Each axis of a camera gimbal turns on a hollow shaft with its motor's rotor bonded on. Measure from the face where the moving arm bolts on; the arm has a 9 mm centring bore and 3.4 mm holes on a 15 mm square. Two 12 x 21 x 5 mm bearings start at 6 and 29 mm. The rotor, 12.05 mm in bore, fills 14 to 25 mm, and an encoder magnet of the same bore ends at 38 mm. A dust cup with a 28.2 mm bore goes round the front; its floor lies 0.3 to 1.5 mm behind the face, and behind that its collar has a 14 mm wide notch. A 2.4 mm harness runs through the middle. On two axes, two 6 mm rubber buffers, 27.5 mm from the axis and 2 to 10 mm behind the face, stand 109.7° to either side and must stop the arm at 95°. A landing puts 156 N on the arm, 100 mm ahead of the face. 180 a year.

The landing load bends the shaft with about 17 N m at the front bearing. A 12 mm journal with a 7 mm bore, wide enough for the harness, sees about 110 MPa there. I choose 7075-T6 because the flange is only 5 mm thick and its four M3 threads have to hold the same moment.

Journals, shoulder and circlip groove are turned in one chucking, so the bearings run true to each other. The front bearing seats on a shoulder at 6 mm. The groove at 34.3 mm leaves 0.3 mm for a shim that takes up end play.

The flange is 28 mm across with an 8.9 mm spigot. One lug, milled in one piece with it, reaches out to 29.5 mm. It is 8 mm wide: half of that plus the buffer's radius spans 14.7° at 27.5 mm, so it touches at 95°. It starts 1.9 mm behind the face, 0.4 mm clear of the dust cup's floor.

The model, in build123d:

```python
"""Drive shaft."""

from build123d import *

UP = (0, 0, 1)
DOWN = (0, 0, -1)
SIDES = (1, -1)


def corners(x, y):
    return [(a * x, b * y) for a in SIDES for b in SIDES]


FLANGE_D, FLANGE_T, FLANGE_PILOT, FLANGE_SCREWS = 28, 5, 9, corners(7.5, 7.5)
SHAFT_D, SHAFT_BORE, SHAFT_END = 12, 7, 38
JOURNAL = SHAFT_D + 0.006
FRONT_BEARING = 6
BELL_END = 34
STOP_LUG_W, STOP_LUG_R, STOP_LUG_Z, STOP_LUG_BLEND = 8, 29.5, 1.9, 3.3
SHIM_T = 0.3  # chosen at assembly to take up the end play
CLIP_Z, CLIP_GROOVE_D, CLIP_GROOVE_W = BELL_END + SHIM_T, 11.5, 1.1  # DIN 471, 12 x 1


def at(point, out=UP):
    """A place on a face, with z pointing out of the material."""
    return Location(Plane(origin=point, z_dir=out))


def on_face(points, z, out=UP):
    return [at((x, y, z), out) for x, y in points]


def half_section(*points):
    """The half section of a turned piece, from (radius, z) or (radius, z, chamfer)."""
    with BuildSketch() as sketch:
        Polygon(*[p[:2] for p in points], align=None)
        for r, z, *size in points:
            if size:
                chamfer(sketch.vertices().sort_by_distance((r, z))[0], size[0])
    return Plane.XZ * sketch.sketch


def drilled(places, diameter, depth=None):
    with Locations(*places):
        Hole(diameter / 2, depth)


def flange_outline():
    """With the lug that meets the end stops."""
    with BuildSketch() as flange:
        Rectangle(STOP_LUG_R, STOP_LUG_W, align=(Align.MIN, Align.CENTER))
        Circle(STOP_LUG_R, mode=Mode.INTERSECT)
        Circle(FLANGE_D / 2)
        fillet([v for v in flange.vertices() if abs(abs(v.Y) - STOP_LUG_W / 2) < 0.01 and v.X < FLANGE_D / 2], STOP_LUG_BLEND)
    return flange.sketch


shaft, pilot, groove = JOURNAL / 2, FLANGE_PILOT / 2 - 0.03, CLIP_GROOVE_D / 2
with BuildPart() as piece:
    extrude(Pos(0, 0, STOP_LUG_Z) * flange_outline(), FLANGE_T - STOP_LUG_Z)
    revolve(half_section((0, -1.5), (pilot, -1.5, 0.4), (pilot, 0), (FLANGE_D / 2, 0, 0.3), (FLANGE_D / 2, FLANGE_T), (7.2, FLANGE_T), (7.2, FRONT_BEARING), (shaft, FRONT_BEARING),
                         (shaft, CLIP_Z), (groove, CLIP_Z), (groove, CLIP_Z + CLIP_GROOVE_W), (shaft, CLIP_Z + CLIP_GROOVE_W), (shaft, SHAFT_END, 0.4), (0, SHAFT_END)), Axis.Z)
    Hole(SHAFT_BORE / 2)
    drilled(on_face(FLANGE_SCREWS, 0, DOWN), 3, FLANGE_T)

result = piece.part
```
